- Leads liquid from a tank's sump to the suction outlet in its rear wall.
- Datum: the sump's axis, on its floor. All points lie in one upright plane.
- Sump: 72 mm inside; the tank's own floor lies 25.5 mm up.
- Outlet: a 19 mm bore, level, at the wall's inner face, 378.5 mm away and 51 mm up.
- A baffle stands 60 mm from the axis. It may be notched from the floor up, and can hold the tube.
- Flow: 38 l/min under suction.
- Copper-based mixes, sloshing, no access after the tank is closed.
- 200 a year.

The outlet is only 51 mm above the sump's floor. A level run with one square bend would leave 43 mm above the inlet, less than the 44 mm bend radius. So the tube leaves the wall level, rises at 11° to a corner 111 mm up, and turns down into the sump. Two bends do it. The price is a hump where air can gather.

The tube is 22 x 1.5 mm, which matches the outlet's 19 mm bore without a step. At 38 l/min the liquid moves at 2.2 m/s. The end stands 8 mm off the floor. The gap all round, π x 19 x 8 = 478 mm², is larger than the bore's 284 mm², so it does not throttle the flow.

The tube is 304, pickled with the tank and welded at outlet and baffle, because nobody can reach it later. The second bend ends just before the baffle, so a straight length lies in the notch.

CAD program (FreeCAD, mm):

```python
"""Dip tube.

The brief's datum, the sump's axis on its floor, lies at x = 640, y = 320, z = 434; the outlet is toward +x, and z is up.
"""

import math

import FreeCAD as App
import Part
from FreeCAD import Vector

TUBE = 30
DECK_Z = 425
PAD_T = 3
TANK_T = 1.5
TANK_WALL_X = 1020
PIPE_Y = 320
SUCTION_Z = 485
SUMP_X = 640
SUMP_L = 24
DIP_D, DIP_WALL, DIP_BEND, DIP_UP, DIP_LEAD, DIP_TOP = 22, 1.5, 44, 8, 80, 545  # the pump draws from the sump's floor
SKID_TOP = DECK_Z + TUBE
TANK_Z = SKID_TOP + PAD_T
SUMP_Z = TANK_Z - SUMP_L


def bent_tube(corners, d, wall, bend):
    """Round tube through its corners, each bent to the radius bend."""
    start, way = corners[0], corners[1] - corners[0]
    edges = []
    last = start
    for before, corner, after in zip(corners, corners[1:], corners[2:]):
        back = (before - corner).normalize()
        ahead = (after - corner).normalize()
        half = back.getAngle(ahead) / 2
        setback = bend / math.tan(half)
        bend_start = corner + back * setback
        bend_mid = corner + (back + ahead).normalize() * (bend / math.sin(half) - bend)
        bend_end = corner + ahead * setback
        edges.append(Part.LineSegment(last, bend_start).toShape())
        edges.append(Part.Arc(bend_start, bend_mid, bend_end).toShape())
        last = bend_end
    edges.append(Part.LineSegment(last, corners[-1]).toShape())
    path = Part.Wire(edges)

    outer = path.makePipeShell([Part.Wire(Part.makeCircle(d / 2, start, way))], True, False)
    inner = path.makePipeShell([Part.Wire(Part.makeCircle(d / 2 - wall, start, way))], True, False)
    return outer.cut(inner)


DIP_PATH = [Vector(TANK_WALL_X - TANK_T, PIPE_Y, SUCTION_Z), Vector(TANK_WALL_X - DIP_LEAD, PIPE_Y, SUCTION_Z),
            Vector(SUMP_X, PIPE_Y, DIP_TOP), Vector(SUMP_X, PIPE_Y, SUMP_Z + DIP_UP)]

result = bent_tube(DIP_PATH, DIP_D, DIP_WALL, DIP_BEND)
Part.show(result)
```
